Please design the tyre for the driven wheels of a 56 kg indoor robot.

Take the wheel's axis and the tyre's mid-plane as datum. The aluminium rim is 129.9 mm in diameter and 45 mm wide, between two flanges of 136 mm. The inboard flange is fitted after the tyre. The rolling diameter must be 160 mm, since the motor control counts on it.

Each wheel carries about 150 N, rising to 170 N as it climbs a 10 mm step, and drives or brakes with up to 7.5 N m. Floors are hard, sometimes damp with disinfectant, and must not be marked by sharp tyre edges when the robot turns on the spot. Yearly need: 400.

A solid tyre suits 150 N at walking pace and can't go flat. I compression mould it in rubber, 130 mm inside, 160 mm outside and 45 mm wide, and bond it to the rim. The bond is hardly loaded: 7.5 N m at 65 mm radius is 115 N over 18,400 mm², or 0.006 MPa.

Solid rubber 15 mm thick would be stiff, so thirty 4 mm holes run through it from side to side on a 72 mm radius. They leave 5 mm of rubber towards the rim and 6 mm under the tread's middle.

The tread is crowned by 1 mm, so the wheel runs on its middle and scrubs less in a turn. The shoulders are rounded at 4 mm. The mould parts at the crown, the largest diameter, and the holes lie along its opening direction.

CAD program (CadQuery, mm):

```python
"""Tyre."""

import cadquery as cq

WHEEL_D = 160
WHEEL_W = 45
TYRE_EDGE, TYRE_CROWN, TYRE_HOLES, TYRE_HOLE_D, TYRE_HOLE_R = 6, 1, 30, 4, 72
RIM_D = 130

shoulder = WHEEL_D / 2 - TYRE_CROWN
half = (
    cq.Sketch()
    .segment((shoulder, WHEEL_W / 2), (RIM_D / 2, WHEEL_W / 2))
    .segment((RIM_D / 2, -WHEEL_W / 2))
    .segment((shoulder, -WHEEL_W / 2))
    .arc((shoulder, -WHEEL_W / 2), (WHEEL_D / 2, 0), (shoulder, WHEEL_W / 2))
    .assemble()
    .vertices(">X")
    .fillet(TYRE_EDGE - 2)
    .reset()
)
tyre = cq.Workplane("XZ").placeSketch(half).revolve(360, (0, 0, 0), (0, 1, 0))

holes = (
    cq.Workplane("XY")
    .polarArray(TYRE_HOLE_R, 0, 360, TYRE_HOLES)
    .circle(TYRE_HOLE_D / 2)
    .extrude(WHEEL_W / 2, both=True)
)

result = tyre.cut(holes)
```
